The display head of a classroom rover is open at the back, and this cover closes the right half; the left half's cover carries a circuit board and goes on with it. The housing's outline is 203 mm wide and 105 mm high with 6 mm corner radii, and the cover should end flush with it. From the outline's centre, M3 threads stand in the housing 95 mm out and 46 mm up and down. The left cover reaches behind the seam with a strip, 64 mm high and centred, that has M3 threads 4 mm past the centre line, 25 mm up and down. The cover sees only handling, in dry air up to 35 °C. Twenty a year are wanted.

Nothing loads this cover beyond a hand, so it is a plain plate of PLA, 2.4 mm thick, printed flat on its outer face. It needs no support, and the face that shows takes its finish from the print bed.

It measures 101.4 x 105 mm. The straight edge stops 0.1 mm short of the centre line, its half of a 0.2 mm seam, so two printed edges do not push each other off their screws. The outer corners follow the housing's 6 mm radius.

Four 3.4 mm holes match the threads. The outer two sit 6.5 mm from the edges. The two by the seam pull the plate onto the neighbour's strip, which keeps the long free edge flush and closes the gap from behind along the strip's 64 mm. Above and below the strip the 0.2 mm seam stays open, which does no harm in dry air.

CAD program (build123d, mm):

```python
"""Back right."""

from build123d import *

CLEAR = 3.4
HEAD = (203, 60, 105)
HEAD_R = 6
BACK_T = 2.4
SEAM = 0.2
BACK_SCREW, LAP_SCREWS = (95, 46), ((-4, -25), (-4, 25))
INSERT_D = 4
FACE_BOARD_X = 50
FACE_BOSS = 6
FACE_BOARD_HOLES = ((-20.3, -24.1), (-19, 24.1), (31.8, -19), (31.8, 8.9))  # Uno R3 pattern
BASE = (Align.CENTER, Align.CENTER, Align.MIN)


def perforate(holes):
    """Cuts a hole pattern out of the sketch that is open."""
    for d in sorted({h[2] for h in holes}):
        with Locations(*[h[:2] for h in holes if h[2] == d]):
            Circle(d / 2, mode=Mode.SUBTRACT)


def drill(at, along, d, depth):
    """Cuts a round hole from a point, along a direction, out of the part that is open."""
    with Locations(Plane(at, z_dir=along)):
        Cylinder(d / 2, depth, align=BASE, mode=Mode.SUBTRACT)


side = -1

with BuildPart() as cover:
    with BuildSketch():
        RectangleRounded(HEAD[0], HEAD[2], HEAD_R)
        with Locations((-side * (HEAD[0] - SEAM) / 2, 0)):
            Rectangle(HEAD[0], 2 * HEAD[2], mode=Mode.SUBTRACT)
        perforate([(side * BACK_SCREW[0], y, CLEAR) for y in (-BACK_SCREW[1], BACK_SCREW[1])])
    extrude(amount=BACK_T)
    if side < 0:
        for x, y in LAP_SCREWS:
            drill((x, y, 0), (0, 0, 1), CLEAR, BACK_T)
    else:
        with BuildSketch(Plane.XY.offset(BACK_T)):  # lap and bosses
            RectangleRounded(18, 64, 3)
            perforate([(x, y, INSERT_D) for x, y in LAP_SCREWS])
            with Locations(*[(FACE_BOARD_X + x, y) for x, y in FACE_BOARD_HOLES]):
                Circle(INSERT_D)
                Circle(INSERT_D / 2, mode=Mode.SUBTRACT)
        extrude(amount=FACE_BOSS)

result = cover.part
```
